The seal in a hose coupling's socket is pressed by the end of the hose adapter each time a hose is joined. Heights are from the flat seat that it rests on.
- It lies in an undercut 49.8 mm across, from 0 to 6.5 mm. Above that the socket narrows to 46.1 mm; below the seat is a 35 mm bore, which it should hardly narrow.
- The adapter's nose is 45.5 mm across. It comes down to 5.25 mm, then settles at 5.5 mm.
- The rubber must push back enough to seal and to keep the coupling's levers shut, yet two hands must be able to close them.
- It must stay put without glue when the hose is off, and be changed by hand through the socket.
- 17.2 bar; water, diesel, petrol and mild chemicals; -20 to 80 °C.
- 20,000 a year.

Petrol and diesel rule out EPDM. Nitrile stands them, covers the temperature range and costs less than fluorocarbon rubber. At about 65 Shore A it folds by hand to pass the socket.

The ring is 49.2 mm outside, so 1.55 mm a side sits behind the socket's edge and holds it without glue. The 0.3 mm left round it in the undercut takes some of the squeezed rubber; the rest bulges into the bore. The bore is 34.9 mm, in line with the 35 mm passage, so the seat backs almost the whole face.

It is 6.35 mm thick, which fits the 6.5 mm undercut. The settled nose squeezes it by 0.85 mm, or 13%, and by 1.1 mm on the way. The closing force that this gives is still to be tested.

A plain rectangular section with 0.5 mm rounded edges has no right way up and comes from a simple compression mould.

The part in CadQuery (millimetres):

```python
"""Gasket."""

import cadquery as cq

GASKET_D, GASKET_BORE, GASKET_T, GASKET_EDGE_R = 49.2, 34.9, 6.35, 0.5

result = (
    cq.Workplane("XY")
    .circle(GASKET_D / 2)
    .circle(GASKET_BORE / 2)
    .extrude(GASKET_T)
    .edges("%CIRCLE")
    .fillet(GASKET_EDGE_R)
)
```
